Every motor must show its type, ratings and serial number for as long as it runs. Design the blank for that label; printing is handled separately.

It goes on a flat, painted side of the aluminium frame, 53 mm high and reaching from 11 to 81.5 mm behind the mounting face. A warning sign already takes the part up to 39 mm. The text has eight lines at 2.2 mm spacing. The surface gets warm and is wiped with oily rags. 60,000 labels a year.

Eight lines at 2.2 mm need 17.6 mm, so the label is 20 mm high, with 1.2 mm of margin above and below. It is 22 mm wide, which fits easily in the 42 mm left beside the warning sign.

Self-adhesive PET film, 0.1 mm thick, stands oil and warmth where paper would soak and tear. Thin film also gives a rag little edge to catch. The corners are rounded to 0.5 mm, because a sharp corner is where a label starts to peel.

A steel-rule die cuts the outline. It is cheap to make and quick enough for this number.

The model, in FreeCAD:

```python
"""Rating label."""

import FreeCAD as App
import Part
from FreeCAD import Vector

LABEL_T = 0.1
RATING_LABEL = (22, 20)

label = Part.makeBox(
    RATING_LABEL[0], RATING_LABEL[1], LABEL_T,
    Vector(-RATING_LABEL[0] / 2, -RATING_LABEL[1] / 2, 0),
)
corners = [e for e in label.Edges if e.BoundBox.ZLength > LABEL_T / 2]
label = label.makeFillet(0.5, corners)

result = label
Part.show(result)
```
